- Links a router's cross axis to its vertical axis; 500 a year.
- Datum: the cross screw's axis; x right, y up. That screw runs 10 in front of the front face, the vertical screw 10 behind the rear face at x 0.
- Front: four rollers on M5 axles at (±27, ±24.5), the lower two set downward; nut at (0, 0).
- Rear: four rollers at x ±15, for vertical tracks at x ±29, the right-hand two set outward; nut at (0, 22). Both nuts have 8 mm spigots, 6 long.
- The axle screws of the rollers that are set go into 7.9 mm adjusters, whose 14 mm heads slide on the plate's opposite face; an M3 draw screw pulls each adjuster.
- The uprights leave 41 either side at the ends of travel. On the left one's inner face two motor screw heads, at y ±15.5, stand 1.65 out in the plate's way and are its hard stop. Behind its crest the left one is only 33 high, and the plate may pass over it there.
- Two conduit holders with 16 mm spigots meet at (-78, 93).
- Home switches: 20 × 10 × 6.4 at the left edge, 13 × 6.5 × 5.8 at the lower edge. The rising tool plate stops against the lower edge. At the bottom of the vertical travel the motor's plate hangs over the top edge, 55.2 above the datum.
- Load: 50 N at the tool, up to 201 below the datum.

Two roller sets at right angles share one plate, so their squareness is the plate's own. It is milled from 12 mm 6061: the fitted axle holes and the front nut's seat come from the front face, the rear nut's seat from the other side.

The width is 78 mm, which leaves 2 mm to each upright, but only 0.35 mm to the screw heads that stop the plate on the left. The rear rollers sit at y 42 and -36.5, above and below the axles of the front set. To keep the plate short, the setting screws of one front and one rear roller bear on two sides of the same 8 × 8 mm window at y -36.5. The lower edge is at y -48.5 and serves as the stop.

An arm 18 mm wide leaves the left side at y 36, 3 mm over the upright's shoulder, and turns up to the conduit holders. Leads lie in ways 4 mm wide and 7 mm deep, milled in the front face. The switches sit in pockets with a 4 mm floor, and their screws in slots, so that each can be set from the plate's edge.

CAD program (build123d, mm):

```python
"""Carriage plate. z = 0 is the rear face, which carries the Z rollers."""

import math
from build123d import *

clear = {3: 3.4, 4: 4.5, 5: 5.5}  # clearance holes
fitted_d = 5.1
edge_break = 0.5
cutter_r = 3.5  # inside corners of the milled plates
adjuster_grip = 11.5
adjuster_seat_w, adjuster_seat_len = 15, 20  # the seat in which the head slides
draw_screw_depth = 2.3
slot_w = 8
slot_len = 10
neck_end = 8
window_len = 8
window_r = 1.6
nut_seat_d = 8
nut_seat_h = 6.5
inner_way_w = 4
way_depth = 7
carriage_t, carriage_half, carriage_top, carriage_bottom, carriage_corner = 12, 39, 54, -48.5, 7
x_rollers, z_roller_x, z_nut_z = (27, 24.5), 15, 22
z_roller_z = (42, -x_rollers[1] - neck_end - slot_w / 2)  # the draw screws of the lower Z roller and the right X roller bear on two sides of one window
arm_w, holder_at, arm_end_r = 18, (-78, 93), 12
holder_spigot_d = 16
holder_pin_depth = 2.5
key_hole_d = 3.2
switch_big = dict(length=19.8, height=10.2, thick=6.4, holes=9.5, hole_back=7.3)  # subminiature microswitch
switch_small = dict(length=12.8, height=6.5, thick=5.8, holes=6.5, hole_back=5)
switch_slot_w, switch_shift = 2.5, 1  # each switch is set in slots, those of X and Z with a feeler gauge from the edges of the bare carriage plate
x_switch_x, z_switch_z, x_pocket, z_pocket, pocket_r, pocket_floor = -40, -47.8, (18, 21), (15, 13), 2.2, 4
x_fixed, x_adjusted = ([(s * x_rollers[0], z) for s in (-1, 1)] for z in (x_rollers[1], -x_rollers[1]))
z_fixed, z_adjusted = ([(x, z) for z in z_roller_z] for x in (-z_roller_x, z_roller_x))
arm_z = carriage_top - arm_w / 2
arm_way = [(-24, 6), (-17, 14), (-17, 27), (-33, arm_z), (holder_at[0], arm_z), holder_at]
switch_way = [(0, -37), (0, -24), (-17, -14), (-24, -6)]
x_switch_screws = [(x_switch_x + switch_big["hole_back"], s * switch_big["holes"] / 2) for s in (-1, 1)]
z_switch_screws = [(s * switch_small["holes"] / 2, z_switch_z + switch_small["hole_back"]) for s in (-1, 1)]
holder_pins = (holder_pin_depth, carriage_t - holder_pin_depth)
UP = (Align.CENTER, Align.CENTER, Align.MIN)


def outline(corners):
    """A face through corners (x, y) or (x, y, radius)."""
    with BuildSketch() as sketch:
        Polygon(*[c[:2] for c in corners], align=None)
        for x, y, r in (c for c in corners if len(c) > 2):
            fillet(sketch.vertices().sort_by_distance((x, y, 0))[0], r)
    return sketch.sketch


def path(points, radius=8):
    """A line through points with rounded turns."""
    with BuildLine() as line:
        FilletPolyline(*points, radius=radius)
    return line.wire()


def band(points, width):
    """What a cutter of this width leaves along a path."""
    face = Face(path(points).offset_2d(width / 2))
    return face if face.normal_at().Z > 0 else -face


def prism(sketch, axis, start, end, mode=Mode.ADD):
    """Extrudes a sketch along an axis; it is drawn in the other two, in the order x, y, z."""
    plane, way = {"X": (Plane.YZ.offset(start), (1, 0, 0)), "Y": (Plane.XZ.offset(-start), (0, 1, 0)), "Z": (Plane.XY.offset(start), (0, 0, 1))}[axis]
    extrude(plane * sketch, amount=end - start, dir=way, mode=mode)


def holes(places, d, start, end, axis="Z"):
    """Round holes along an axis, between two levels."""
    with BuildSketch() as sketch:
        with Locations(*places):
            Circle(d / 2)
    prism(sketch.sketch, axis, min(start, end), max(start, end), Mode.SUBTRACT)


def plate(sketch, t):
    """A milled plate with the edges of its outline broken."""
    with BuildPart() as part:
        prism(sketch, "Z", 0, t)
        chamfer(part.edges().group_by(Axis.Z)[0] + part.edges().group_by(Axis.Z)[-1], edge_break)
    return part.part


def seat(places, d, face, depth):
    """Bores with a lead-in; depth is signed from the face."""
    way = math.copysign(edge_break, depth)
    holes(places, d, face, face + depth)
    with Locations(*[Plane((x, y, face + way), z_dir=(0, 0, -way)) for x, y in places]):
        Cone(d / 2, d / 2 + edge_break, edge_break, align=UP, mode=Mode.SUBTRACT)


def switch_slots(places, angle):
    with BuildSketch() as sketch:
        with Locations(*places):
            SlotCenterToCenter(2 * switch_shift, switch_slot_w, rotation=angle)
    return sketch.sketch


def nut_seat(place, face, way, t):
    seat([place], nut_seat_d, face, way * nut_seat_h)
    holes([place], clear[5], 0, t)


def adjuster_openings(places, angle, window):
    """Slot for an adjuster, slit for its draw screw, and window for the screw's head; angle 0 draws toward +y."""
    with BuildSketch() as sketch:
        with Locations(*[Location(p, angle) for p in places]):
            SlotOverall(slot_len, slot_w, rotation=90)
            Rectangle(clear[3], neck_end + 1, align=(Align.CENTER, Align.MIN))
            add(outline([(-slot_w / 2, neck_end, window_r), (slot_w / 2, neck_end, window_r),
                         *[(s * slot_w / 2, neck_end + window, window_r if window == window_len else 3.9) for s in (1, -1)]]))
    return sketch.sketch


def adjuster_seats(places, angle):
    with BuildSketch() as sketch:
        with Locations(*[Location(p, angle) for p in places]):
            SlotOverall(adjuster_seat_len, adjuster_seat_w, rotation=90)
    return sketch.sketch


def carriage_outline():
    w, c, (x, z) = carriage_half, carriage_corner, holder_at
    with BuildSketch() as sketch:
        add(outline([(c - w, carriage_bottom), (w - c, carriage_bottom), (w, carriage_bottom + c), (w, carriage_top - c), (w - c, carriage_top), (x + arm_w / 2, carriage_top, cutter_r),
                     (x + arm_w / 2, z), (x - arm_w / 2, z), (x - arm_w / 2, carriage_top - arm_w, 10), (-w, carriage_top - arm_w, cutter_r), (-w, carriage_bottom + c)]))
        with Locations(holder_at):
            Circle(arm_end_r)
        fillet(sketch.vertices().filter_by_position(Axis.Y, z - arm_end_r, z - 1), cutter_r)
    return sketch.sketch


def carriage_openings():
    with BuildSketch() as sketch:
        add(adjuster_openings(x_adjusted, 180, window_len))
        add(adjuster_openings(z_adjusted, -90, window_len))
    return sketch.sketch


def switch_pockets():
    with BuildSketch() as sketch:
        with Locations((-carriage_half, 0)):
            RectangleRounded(2 * x_pocket[0], x_pocket[1], pocket_r)
        with Locations((0, carriage_bottom)):
            RectangleRounded(z_pocket[0], 2 * z_pocket[1], pocket_r)
    return sketch.sketch


def carriage_slots():
    return switch_slots(x_switch_screws, 0) + switch_slots(z_switch_screws, 90)


t = carriage_t
with BuildPart() as part:
    add(plate(carriage_outline(), t))
    holes(x_fixed + z_fixed, fitted_d, 0, t)
    prism(carriage_openings(), "Z", 0, t, Mode.SUBTRACT)
    prism(adjuster_seats(x_adjusted, 180), "Z", 0, t - adjuster_grip, Mode.SUBTRACT)
    prism(adjuster_seats(z_adjusted, -90), "Z", adjuster_grip, t, Mode.SUBTRACT)
    nut_seat((0, 0), t, -1, t)
    nut_seat((0, z_nut_z), 0, 1, t)
    holes([holder_at], holder_spigot_d, 0, t)
    holes([(holder_at[1], z) for z in holder_pins], 3, holder_at[0] - arm_end_r, holder_at[0], "X")
    prism(switch_pockets(), "Z", pocket_floor, t, Mode.SUBTRACT)
    for way in (arm_way, switch_way):
        prism(band(way, inner_way_w), "Z", t - way_depth, t, Mode.SUBTRACT)
    prism(carriage_slots(), "Z", 0, t, Mode.SUBTRACT)
    holes([(x, draw_screw_depth) for x, _ in x_adjusted], key_hole_d, carriage_bottom, -x_rollers[1] - neck_end - window_len + 1, "Y")
    holes([(z, t - draw_screw_depth) for z in z_roller_z], key_hole_d, z_roller_x + neck_end + window_len - 1, carriage_half, "X")

result = part.part
```
